A lift's gear rack, 1,200 mm long and 29 wide, needs a true seat on the side of its mast, a welded 120 mm square tube with 6 mm walls. The rack's mounting face must lie 75.5 mm from the mast's axis. Five M8 screws at 250 mm pitch hold it, on a line 15 mm behind the pitch line, and reach 10 mm past that face. The tooth tips are 18 mm in front of the screw line and the rack's back is 11 behind it. The pinion's end passes 2 mm outside the mounting face. The lift's brake can load the rack with 7.0 kN. Output is eight a year.

The mast's wall is 60 mm from its axis, so the seat is 15.5 mm thick. It can't be finished first and welded afterwards, since the heat bends a bar this long. I start from 16 mm bright flat bar in S235, weld it on, straighten the mast and grind off 0.5 mm. The threads are cut after that too.

A 6 mm tube wall alone would give the M8 screws too little thread. Here they have 10 mm. Tightened to about 17 kN each, five screws hold 5 × 17 × 0.15 = 12.8 kN by friction, against the brake's 7.0.

The bar is 40 mm wide with the threads on its centreline. The rack's 29 mm lie fully on it, with 2 mm over at the teeth and 9 at the back. Its face is masked when the mast is painted.

The part in CadQuery (millimetres):

```python
"""Z rack seat. x runs along the mast; z = 0 is the mast's wall, 60 from its axis, and the rack lies on the top face."""

import cadquery as cq

SEAT_STOCK = 0.5  # ground off once the bar is welded on and the mast is straightened
Y_SEAT_T = 16 - SEAT_STOCK
Z_RACK_SEAT = (40, Y_SEAT_T)
Z_RACK_LENGTH = 1200
Z_RACK_HOLES = (5, 250)  # count, pitch

width, thick = Z_RACK_SEAT
count, pitch = Z_RACK_HOLES

result = (
    cq.Workplane("XY")
    .rect(Z_RACK_LENGTH, width)
    .extrude(thick)
    .faces(">Z")
    .workplane(origin=(0, 0, thick))
    .rarray(pitch, 1, count, 1)
    .hole(8)
)
```
